Front end of a small hollow-shaft stepper motor. It carries the front bearing, centres it on the stator and bolts to the machine. Datum: stator's end face, z = 0, forwards positive.
- Stator: 35 mm square, bore 22.14 mm. The rotor starts 2.1 mm inside; its air gap is 0.07 mm.
- Coil ends: 3.5 mm high, from 12.4 mm off the axis out to an octagon with flats at 15.5 mm.
- Bearing: 19 × 5 mm, z = 0.2 to 5.2, fitted from the stator side. Scatter may put it 0.76 mm further forward.
- A ring threaded M19 × 0.75, z = 5.8 to 9.6, holds the bearing from the front.
- Machine face at z = 8: NEMA 14, four M3 on a 26 mm square, screws 4 mm deep; pilot 22 mm (0/−0.05), 1.8 mm high.
- Four M3 tie screws enter the same holes 3.4 mm from the rear, at 0.5 N m.
- Bearing loads: 11 N across; 18 N forwards from a preload spring at the rear, 26 N while the ring is set. The machine's push of 10 N is rearwards and relieves this bearing. Coil heat of 7.2 W cold, 9.7 W hot, leaves mainly here.
- 20,000 a year.

The cap must lead heat away and hold a bearing true to a bore with 0.07 mm of air round the rotor. Die-cast A380 does the first cheaply at 20,000 a year; turning does the second.

A spigot 22.13 mm across and 1.3 mm long enters the stator bore and is cut in one chucking with the 19 mm seat. The hub's shoulder stands 0.1 mm off the stator's teeth, so only the outer face seats.

The seat runs to z = 6.0, 0.8 mm past the bearing, so the bearing rests on the ring and never on the end of the thread. That leaves 3.8 mm for the thread, inside a pilot wall of 1.5 mm.

An octagonal pocket 5 mm deep leaves 1.5 mm of height over the coil ends and side walls of 1.6 mm at its mouth. The four M3 holes go right through and serve both sets of screws. Draft is 1.5° outside and on the hub, and 3° on the pocket's outer wall. A shallow recess surrounds the pilot.

The part in build123d (millimetres):

```python
"""Front cap. z = 0 is the face on the stack; the mounting face is at FRONT_LEN."""

import math
from build123d import *

FRAME = 35
CORNER_R = 3
HOLE_PITCH = 26  # NEMA 14 mounting holes
FRONT_LEN = 8
LEAD_IN, EDGE = 0.3, 0.2  # chamfers where pieces enter each other; broken edges
POLES = 8
POLE_STEP = 360 / POLES
ROTOR_D = 22
AIR_GAP = 0.07  # 0.01 is left in a hot motor when every play and run-out lies one way
BORE_D = ROTOR_D + 2 * AIR_GAP  # honed to H6 in the stack
BEARING_D = 19
OUTER_DRAFT, INNER_DRAFT = 1.5, 3  # die casting
STOCK = 0.4  # left on the castings for turning
CAST_R = 0.8
POCKET_FLAT, POCKET_R = 15.9, 1.5  # octagonal room for the coils, at the stack
HUB_D = 22.6  # bearing hub at its tip, as cast
HUB_RELIEF = 0.1  # the hub's shoulder stands off the stator's teeth
SPIGOT_D, SPIGOT_LEN = BORE_D - 0.01, 1.3  # centres the cap in the stator's bore, on the full thickness of two sheets
SEAT_CORE_D = 18.3  # bearing seat at its mouth, as cast
PILOT_D, PILOT_H = 22, 1.8  # NEMA 14 pilot
RECESS_D, RECESS_BORE = 27.5, 23.2
RECESS_DEEP, RECESS_R = 0.6, 0.5
FRONT_POCKET = 5
SCREW_D = 3
SCREW_SINK = 3.8
RING_D = 19


def slope(angle):
    return math.tan(math.radians(angle))


def octagon(flat, radius):
    """An octagon square to the poles, flat from the axis to each side."""
    with BuildSketch() as sketch:
        RegularPolygon(flat, POLES, major_radius=False, rotation=POLE_STEP / 2)
        if radius:
            fillet(sketch.vertices(), radius)
    return sketch.sketch


def section(*points):
    """Half a section through the axis, from (radius, z) corners."""
    with BuildSketch(Plane.XZ) as sketch:
        Polygon(*points, align=None)
    return sketch.sketch


def side_faces(part):
    return part.faces().filter_by(Plane.XY, reverse=True)


def cap_casting(length, pocket, outline):
    """The cap's body as cast, with pocket and hub: z = 0 is the face on the stack, and the body lies above it."""
    tip = -SPIGOT_LEN - STOCK
    with BuildPart() as casting:
        with BuildSketch(Plane.XY.offset(-STOCK)):
            RectangleRounded(FRAME, FRAME, CORNER_R)
        extrude(amount=length + STOCK, taper=OUTER_DRAFT)
        with BuildPart(mode=Mode.SUBTRACT) as room:
            extrude(Pos(0, 0, -STOCK) * outline, amount=pocket + STOCK)
            draft(side_faces(room), Plane.XY, INNER_DRAFT)
            fillet(room.edges().group_by(Axis.Z)[1], POCKET_R)
        with BuildSketch(Plane.XY.offset(tip)):
            Circle(HUB_D / 2)
        extrude(amount=pocket - tip, taper=-OUTER_DRAFT)
        fillet(casting.edges().filter_by_position(Axis.Z, pocket - 0.01, pocket + 0.01), CAST_R)
    return casting.part


def spigot_cut():
    """What the lathe takes off the stack side of a cap: face, hub shoulder, spigot and the bearing seat's lead-in."""
    out, below, tip = FRAME, -2 * SPIGOT_LEN - STOCK, -SPIGOT_LEN
    between = (HUB_D / 2 + POCKET_FLAT) / 2
    return section((out, 0), (between, 0), (between, HUB_RELIEF), (SPIGOT_D / 2, HUB_RELIEF), (SPIGOT_D / 2, tip + LEAD_IN), (SPIGOT_D / 2 - LEAD_IN, tip),
                   (BEARING_D / 2 + LEAD_IN, tip), (BEARING_D / 2, tip + LEAD_IN), (0, tip + LEAD_IN), (0, below), (out, below))


def front_cap_casting():
    tip, top = -SPIGOT_LEN - STOCK, FRONT_LEN + PILOT_H
    lean = slope(INNER_DRAFT)
    with BuildPart() as casting:
        add(cap_casting(FRONT_LEN + STOCK, FRONT_POCKET, octagon(POCKET_FLAT, 0)))
        # recess round the pilot, and the boss that the pilot is turned from
        floor = FRONT_LEN - RECESS_DEEP
        revolve(section((0, floor), (RECESS_D / 2 - RECESS_DEEP * lean, floor), (RECESS_D / 2 + STOCK * lean, FRONT_LEN + STOCK), (0, FRONT_LEN + STOCK)), Axis.Z, mode=Mode.SUBTRACT)
        revolve(section((0, floor), (RECESS_BORE / 2 + RECESS_DEEP * lean, floor), (RECESS_BORE / 2 - PILOT_H * lean, top), (0, top)), Axis.Z)
        fillet(casting.edges().filter_by_position(Axis.Z, floor - 0.01, floor + 0.01), RECESS_R)
        with BuildSketch(Plane.XY.offset(tip)):
            Circle(SEAT_CORE_D / 2)
        extrude(amount=top - tip, taper=INNER_DRAFT, mode=Mode.SUBTRACT)
    return casting.part


top, above = FRONT_LEN + PILOT_H, FRONT_LEN + 2 * PILOT_H
with BuildPart() as cap:
    add(front_cap_casting())
    revolve(spigot_cut(), Axis.Z, mode=Mode.SUBTRACT)
    # mounting face and pilot
    revolve(section((FRAME, FRONT_LEN), (FRAME, above), (PILOT_D / 2 - LEAD_IN, above), (PILOT_D / 2 - LEAD_IN, top), (PILOT_D / 2, top - LEAD_IN), (PILOT_D / 2, FRONT_LEN)), Axis.Z, mode=Mode.SUBTRACT)
    # the bearing seat runs on into the thread of the front ring
    with Locations((0, 0, top)):
        CounterSinkHole(RING_D / 2, RING_D / 2 + EDGE / 2, counter_sink_angle=90)
    # M3 right through: the user's screws from the front, the tie screws from the rear
    with Locations((0, 0, FRONT_LEN)):
        with GridLocations(HOLE_PITCH, HOLE_PITCH, 2, 2):
            CounterSinkHole(SCREW_D / 2, SCREW_SINK / 2, counter_sink_angle=90)

result = cap.part
```
